The head of our 4500 kg positioner hangs on four upright cheeks of 20 mm steel, and they are too weak at the knee. I need a reinforcement on each cheek's inner face; 80 a year.

Datum is the hinge axis, x forward, z up. The cheek's top edge meets the head plate at z = 212. Its lower edge runs at z = 120, but rises to 132 in a shallow hollow over the ram's barrel, at x = −520. It drops to the hinge at a knee, a hollow corner of 15 mm radius centred on x = −120, z = 105. A ram clamps the closed head on its stops, and pulls 103 kN per cheek at x = −720, z = 150, forward and 20 degrees down. With the load's weight that makes about 14 kN m at the knee, repeated with every full tilt.

Keep clear of an 88 mm tube round the ram's pin and a 90 mm sleeve round the hinge. Up to 25 mm inside the cheek, the ram's round barrel peaks at x = −517, z = 141 and falls forward at 20 degrees; further in it stands higher. Stay 5 mm off.

At the knee the bare cheek is 92 mm deep: 20 × 92² / 6 = 28,200 mm³, or 496 N/mm² from 14 kN m, with a sharp corner on top. A 25 mm plate beside it, 100 mm deep, raises the section to 65,700 mm³ and brings that to about 213 N/mm². It is S355, laser cut and welded to cheek and head plate.

Its lower edge passes the knee in a 70 mm radius in place of 15, so the stress flows round gently.

The plate could stop soon after the knee, but its weld would then end on a highly stressed edge. It runs on to x = −660, where the ram's pull bends the cheek by only about 3.5 kN m. That end is 16 mm clear of the pin's tube.

A hollow of 100 mm radius lifts the edge over the ram's barrel, 8 mm clear at its peak, and leaves 60 mm of depth. Near the hinge the plate keeps 17 mm from the sleeve, which leaves room for the sleeve's weld.

The model, in CadQuery:

```python
"""Cheek doubler. It lies inside a cheek, rounds its knee, and runs on over the ram's barrel to the rod's eye. With the loaded table upright the knee bears 213 N/mm2, and the weld where it leaves the cheek's edge about 110.
Drawn flat: the origin is on the hinge axis, x is forward, y is the brief's z, and the thickness runs along z."""

from math import acos, atan2, cos, degrees, dist, radians, sin
import cadquery as cq


def polar(radius, angle, centre=(0, 0)):
    return centre[0] + radius * cos(radians(angle)), centre[1] + radius * sin(radians(angle))


HEAD_TO_TIP_ROD = (-720, 150)
PLATE = 25
CHEEK_H = 212
CHEEK_EDGE = 120
SCALLOP_X = -520
SCALLOP_H = 12


def belt(*discs):
    """The outline that runs anticlockwise round discs (x, y, r): r = 0 is a sharp corner, r < 0 a hollow one."""
    ways = [degrees(atan2(b[1] - a[1], b[0] - a[0]) - acos((a[2] - b[2]) / dist(a[:2], b[:2]))) for a, b in zip(discs, discs[1:] + discs[:1])]
    outline = cq.Workplane("XY").moveTo(*polar(discs[0][2], ways[-1], discs[0][:2]))
    for k, (x, y, r) in enumerate(discs):
        come, go, after = ways[k - 1], ways[k], discs[(k + 1) % len(discs)]
        if r:
            sweep = (go - come) % 360 - 360 * (r < 0)
            outline = outline.threePointArc(polar(r, come + sweep / 2, (x, y)), polar(r, go, (x, y)))
        outline = outline.lineTo(*polar(after[2], go, after[:2]))
    return outline.close()


end, edge = HEAD_TO_TIP_ROD[0] + 60, CHEEK_EDGE + SCALLOP_H + 20

result = belt((-95, 20, 0), (-30, 55, 0), (-30, CHEEK_H, 0), (end, CHEEK_H, 0), (end, edge, 0), (SCALLOP_X - 20, edge - 100, -100), (-380, CHEEK_H, 100), (-170, 42, -70)).extrude(PLATE)
```
